- A drone's rear motor sits on a removable metal cup at the end of a plastic tail cone. This part lines the cone's end and guides the cup.
- Datum: the cone's end face, on the motor's axis.
- Cone: 77 inside diameter upright and across, but about 76.1 on the 45° diagonals, where the screws are.
- Cup: 71 outside diameter and 14 long, flush with the cone's end. It slides out rearward for repair.
- A plywood frame closes the cone 14 inside the end.
- Four M3 screws enter radially, 9 from the end and at 45° to the horizontal, into threads in the cup. Their heads pass through the cone's skin.
- Thrust goes into the frame and torque into two spars. What remains is the drive's weight, about 0.8 kg, at 3 g in a landing.
- Motor heat, vibration and rain.
- Needed: 120 a year.

The soft cone can't guide a metal cup that has to come out for repairs, nor bear screw heads under vibration. A hard liner, bonded in for good, does both.

It is turned from 6061 tube, the same metal as a light cup would be, so the fit hardly changes as the motor warms. The bore is 71.1 mm: 0.05 mm all round lets the cup slide without rattling.

The outside is 75.8 mm, which leaves 0.6 mm for adhesive at the top, bottom and sides and takes up the formed cone's variation there. At the screws it leaves only 0.15 mm, enough for a bond line but for little variation, so a cone that comes out tighter there is sanded inside until the ring fits. The wall is then 2.35 mm, enough for the screw heads to clamp on.

The ring is 13.8 mm long. It starts at the frame and ends 0.2 mm inside the cone's end, so it never stands proud of it. The bond covers some 3,300 mm² for a load of about 24 N.

The four holes are 3.2 mm, clear for M3. The outside is abraded for the bond.

The model, in CadQuery:

```python
"""Firewall ring."""

import cadquery as cq

FIREWALL_D = 71
FIREWALL_L = 14
FIREWALL_RING_D = 75.8

ring = (
    cq.Workplane("XY", origin=(0, 0, -FIREWALL_L))
    .circle(FIREWALL_RING_D / 2)
    .circle(FIREWALL_D / 2 + 0.05)
    .extrude(FIREWALL_L - 0.2)
)

# each drill crosses the whole ring and makes two opposite screw holes
drill = (
    cq.Workplane("YZ", origin=(0, 0, -FIREWALL_L + 5))
    .circle(3.2 / 2)
    .extrude(FIREWALL_RING_D / 2 + 1, both=True)
)
for a in (45, -45):
    ring = ring.cut(drill.rotate((0, 0, 0), (0, 0, 1), a))

result = ring
```
